Spent copper wire is wound on a spool that overhangs the front of a welding machine and is turned at up to 17.5 rpm by a worm gearbox behind its wall; 60 shafts a year join the two. Measured from the wall's front face, two ball bearings of 25 x 47 x 12 mm, with inner rings 32 mm across, lie from 16 to 28 mm in front and from 20 to 32 mm behind, the spool's hub fills 28 to 140 mm in front, and the gearbox's hollow shaft 50 to 142 mm behind, with a loose sleeve between it and the bearing. Hub and hollow shaft have 25 mm bores for keys 8 x 7 x 40 and are held endways by washers with 9 mm holes; the drive gives 100 Nm at its peak, and a full spool of about 50 kg with 230 N of wire pull loads the shaft with about 720 N, 92 mm in front.

Bearings, hub and gearbox all have 25 mm bores, so the shaft is 25 mm nearly throughout, with one 30 mm collar between the bearings. The collar stays under the inner rings' 32 mm and locates both.

C45 is turned on a centre, and the key seats are milled. The worst place is the front key seat, 4 mm deep, where I count only a 21 mm circle: 100 Nm gives 100,000 / 1818 = 55 N/mm2 in shear, and the spool 720 x 58 / 909 = 46 N/mm2 in bending. C45 carries both easily.

Only the bearing seats are tight, at 25.01 mm. The rest is 24.98 mm, so a bearing slides along freely until it reaches its seat, and hub and gearbox come off for service.

Each end stops 0.5 mm short of the part it carries. The washers, on M8 screws in the shaft's ends, therefore press on hub and hollow shaft and clamp the whole row against the collar.

The part in build123d (millimetres):

```python
"""Spool shaft."""

import math
from build123d import *

X, Y, Z = Vector(1, 0, 0), Vector(0, 1, 0), Vector(0, 0, 1)
CUT = Mode.SUBTRACT
PITCH = {3: 0.5, 4: 0.7, 5: 0.8, 6: 1, 8: 1.25, 10: 1.5, 12: 1.75}
TIGHT, SNUG, SLIP = 0.01, 0.02, 0.02  # over size on a shaft k5; under size in a seat N7 or P9 and in a dowel's hole; under size on a shaft g6
FRONT_WALL = 20
HOUSING_NOSE = 28
HOUSING_FLANGE = 12
SPOOL_END = 140
WORM_BOX_IN = 96


def facing(at, normal, x_dir=None):
    """A place whose z stands on a face."""
    normal = Vector(normal)
    return Plane(origin=at, x_dir=x_dir or (Y if abs(normal.X) > 0.9 else X), z_dir=normal).location


def boss(d, points, way, length, mode=Mode.ADD):
    with Locations(*[facing(p, way) for p in points]):
        Cylinder(d / 2, length, align=(Align.CENTER, Align.CENTER, Align.MIN), mode=mode)


def drill(d, points, way, depth):
    boss(d, points, way, depth, CUT)


def blind(d, points, way, depth, point=140):
    """Drilled holes that end in the drill's point."""
    drill(d, points, way, depth)
    with Locations(*[facing(Vector(p) + way * depth, way) for p in points]):
        Cone(d / 2, 0, d * round(0.5 / math.tan(math.radians(point / 2)), 3), align=(Align.CENTER, Align.CENTER, Align.MIN), mode=CUT)


def tap(m, points, way, depth, run_out=3):
    """Blind threads, with the core hole some pitches deeper."""
    drill(m, points, way, depth)
    blind(round(m - PITCH[m], 1), points, way, depth + run_out * PITCH[m])


def turned(profile, mode=Mode.ADD):
    """A profile of (radius, z) revolved about z."""
    with BuildSketch(Plane.XZ, mode=Mode.PRIVATE) as sketch:
        Polygon(*[p[:2] for p in profile], align=None)
        for r, z, radius in (p for p in profile if len(p) == 3):
            fillet(sketch.vertices().sort_by_distance((r, z, 0))[0], radius)
    revolve(sketch.sketch, Axis.Z, mode=mode)


def steps_outline(start, steps, edge, way):
    """Radius and z along steps of (diameter, end), with the standing edges chamfered; way is 1 outside and -1 in a bore."""
    outline, sizes = [], [None, *[d for d, _ in steps], None]
    for before, (d, end), after in zip(sizes, steps, sizes[2:]):
        first, last = (edge and (other is None or way * (d - other) > 3 * edge) for other in (before, after))
        outline += [(d / 2 - way * edge, start), (d / 2, start + edge)] if first else [(d / 2, start)]
        outline += [(d / 2, end - edge), (d / 2 - way * edge, end)] if last else [(d / 2, end)]
        start = end
    return outline


def stepped(start, steps, bore=0, edge=0.5):
    """A shaft or bush along z from start; steps are (diameter, end), and the bore is a diameter or such steps."""
    end = steps[-1][1]
    inside = steps_outline(start, bore if isinstance(bore, list) else [(bore, end)], min(edge, 0.5) if bore else 0, -1)
    turned(steps_outline(start, steps, edge, 1) + inside[::-1])


def keyseat(d, width, depth, span):
    """A closed seat for a round-ended key, on the +y side of a shaft along z."""
    with BuildSketch(Plane.XZ.offset(depth - d / 2), mode=Mode.PRIVATE) as sketch:
        with Locations((0, sum(span) / 2)):
            SlotOverall(span[1] - span[0], width - SNUG, rotation=90)
    extrude(sketch.sketch, -depth, mode=CUT)


end = SPOOL_END

back = -WORM_BOX_IN - 45.5
with BuildPart() as p:
    stepped(back, [(25 - SLIP, -FRONT_WALL - HOUSING_FLANGE), (25 + TIGHT, -FRONT_WALL), (30, HOUSING_NOSE - 12), (25 + TIGHT, HOUSING_NOSE), (25 - SLIP, end - 0.5)])
    keyseat(25, 8, 4, (-WORM_BOX_IN - 20, -WORM_BOX_IN + 20))
    keyseat(25, 8, 4, (34, 74))
    tap(8, [(0, 0, back)], Z, 16)
    tap(8, [(0, 0, end - 0.5)], -Z, 16)

result = p.part
```
